A welding robot's two cabinet cables plug into the back of its base. This part carries both sockets on a thin-walled steel box. Positions are from the centre of the box's face, across and up.

- The box face is 200 x 140 mm, with an opening of 152 x 100 mm in its middle.
- Four M4 nuts are fixed in the face at ±88, ±59.
- The two sockets are centred at ±40, 0. Each has a flange of 43 x 93 mm and four M4 screws at ±16, ±41.5 from its own centre.
- A body of 33 x 57 mm passes through behind each flange.
- The socket screws go in from outside; nobody can hold a nut behind them.
- The plugs are levered on and off by hand, and the cables may be tripped over.
- Dust: nothing over 1 mm may get in.
- 400 a year.

The socket screws settle the thickness. With no nuts behind, they need threads in the panel itself, and 4 mm of steel gives M4 nearly six turns. A 2 mm sheet would give under three, which is poor for a plug that is levered off.

The panel is a flat laser-cut plate of DC01, 196 x 136 mm with 3 mm corners, so its edge stays 2 mm inside the face. It overlaps the opening by 22 mm at the sides and 18 mm above and below, which closes the box and leaves room for the four 4.5 mm fixing holes.

Each window is 35 x 65 mm. That clears the socket's body by 1 mm at the sides and 4 mm at the ends, and the flange covers it all round. Between the window and each M4 thread 7 mm of steel remains. The eight socket holes are drilled and tapped, then masked while the plate is powder coated.

The model, in CadQuery:

```python
"""Connector panel. The centre of the box's face is at y = 0, z = 98, with z up; x = 0 is the panel's outer face, and x = 4 lies on the box."""

import cadquery as cq

CLEAR = {3: 3.4, 4: 4.5, 5: 5.5, 6: 6.6, 8: 9, 10: 11, 12: 13.5, 16: 18}

BOX_Y, BOX_Z = 100, (28, 168)
PANEL_T = 4
BOX_MID = sum(BOX_Z) / 2
CONNECTOR_Y = (-40, 40)
CONNECTOR_SCREWS = (-16, 16), (-41.5, 41.5)  # size 10 B housing
CONNECTOR_HOLES = [(y + u, v) for y in CONNECTOR_Y for u in CONNECTOR_SCREWS[0] for v in CONNECTOR_SCREWS[1]]

windows = (
    cq.Workplane("YZ", origin=(0, 0, BOX_MID))
    .pushPoints([(y, 0) for y in CONNECTOR_Y])
    .rect(35, 65)
    .extrude(PANEL_T)
    .edges("|X")
    .fillet(2)
)

result = (
    cq.Workplane("YZ", origin=(0, 0, BOX_MID))
    .rect(2 * (BOX_Y - 2), BOX_Z[1] - BOX_Z[0] - 4)
    .extrude(PANEL_T)
    .edges("|X")
    .fillet(3)
    .cut(windows)
    # panel screws
    .rarray(2 * 88, 2 * 59, 2, 2)
    .circle(CLEAR[4] / 2)
    .cutBlind(PANEL_T)
    # connector screws
    .pushPoints(CONNECTOR_HOLES)
    .circle(4 / 2)
    .cutBlind(PANEL_T)
)
```
